Inside a robot's forearm joint, cables pass through a gear whose input side spins at up to 2,330 rpm. Something must keep the two apart.

- Datum: the forearm tube's rear floor, forward positive.
- Tube: a recess 58.6 across from 0 to 2, then a 55 bore. Screw heads stand round it from +9.
- A steel shim with a 56 bore closes the recess from behind once the joint is bolted.
- Hub and gear: 56 bore; then the belt pulley, 57 bore, ending at −103, with screw heads behind it to −106. Nothing may touch the spinning parts.
- Cables: a bundle 46 across that twists by up to 190° each way and rubs on the wall.
- No tools or screws can reach in here.
- Quantity: 1,000 a year.

The cables should only ever touch something smooth that moves with the forearm. So this is a tube fixed to the forearm and reaching back through the whole gear. Acetal slides well against cable jackets and turns cleanly from tube stock.

The bore is 50, which gives the 46 mm bundle 2 mm all round. The outside is 53.6 through the gear, leaving 1.2 mm to the spinning bore and a wall of 1.8. The sleeve is 118 long and ends 6 mm behind the pulley and 3 mm behind its screw heads, so the cables don't meet the pulley's edge. They do rub over the sleeve's own ends, where a plain 0.3 chamfer would wear their jackets, so both ends of the bore are rounded to a radius of 1. At the rear that leaves 0.5 of the wall flat, inside the outer chamfer.

A collar, 58.3 across and 1.9 thick, drops into the tube's recess, and the shim shuts it in. That holds the sleeve without a screw or glue. In front of the collar a short 54.9 seat centres it in the tube.

The part in build123d (millimetres):

```python
"""J4 sleeve. z runs forward along the forearm, and the tube's rear floor lies at z = 225.03."""

import math
from typing import NamedTuple
from build123d import *

NIP = 0.03
CONE_ANGLE = 30


class Turned(NamedTuple):
    """Steps (diameter, end level) outside and inside, rising along z from the level start; mouth is the radius with which the bore flares at the top,
    cone the diameter down to which the outside tapers there, and foot the radius with which the bore flares at the bottom."""
    start: float
    outside: list
    inside: list = []
    mouth: float = 0
    cone: float = 0
    foot: float = 0


def contour(steps, start, way, lead=0.3):
    """The (radius, level) points of one side of a turned piece, with its corners broken. way: 1 outside, -1 inside."""
    points, low = [], start
    for k, (d, high) in enumerate(steps):
        before = k == 0 or way * (d - steps[k - 1][0]) > 2 * lead
        after = k == len(steps) - 1 or way * (d - steps[k + 1][0]) > 2 * lead
        points += [(d / 2 - way * lead, low), (d / 2, low + lead)] if before else [(d / 2, low)]
        points += [(d / 2, high - lead), (d / 2 - way * lead, high)] if after else [(d / 2, high)]
        low = high
    return points


def outer_contour(piece):
    points = contour(piece.outside, piece.start, 1)
    if piece.cone:
        d, top = piece.outside[-1]
        points[-2:] = [(d / 2, top - (d - piece.cone) / 2 / math.tan(math.radians(CONE_ANGLE))), (piece.cone / 2, top)]
    return points


def half_section(piece):
    inside = contour(piece.inside, piece.start, -1) if piece.inside else [(0, piece.start), (0, piece.outside[-1][1])]
    if piece.mouth:
        inside[-2:] = [(inside[-2][0], inside[-1][1])]
    if piece.foot:
        inside[:2] = [(inside[1][0], inside[0][1])]
    face = Face(Wire.make_polygon([(r, 0, z) for r, z in outer_contour(piece) + inside[::-1]]))
    for radius, end in ((piece.mouth, -1), (piece.foot, 0)):
        if radius:
            face = face.fillet_2d(radius, [face.vertices().group_by(Axis.Z)[end].sort_by(Axis.X)[0]])
    return face


J4_BORE = 56
J4_SLEEVE_D, J4_SLEEVE_BORE, J4_COLLAR, COLLAR = 55, 50, 58.6, 2  # the tube's bore, the sleeve's own bore, and the width and depth of the tube's recess for the collar
HUB_FACE = 224
J4_SHIM = 1
TUBE_FLOOR = HUB_FACE + J4_SHIM + NIP
TUBE_WEB = 234
J4_SLEEVE_FLARE = 1  # radius at both ends of the bore, where the cables rub
ROLL_SLEEVE = Turned(116, [(J4_BORE - 2.4, TUBE_FLOOR), (J4_COLLAR - 0.3, TUBE_FLOOR + COLLAR - 0.1), (J4_SLEEVE_D - 0.1, TUBE_WEB)], [(J4_SLEEVE_BORE, TUBE_WEB)], J4_SLEEVE_FLARE, foot=J4_SLEEVE_FLARE)

with BuildPart() as sleeve:
    revolve(half_section(ROLL_SLEEVE), Axis.Z)

result = sleeve.part
```
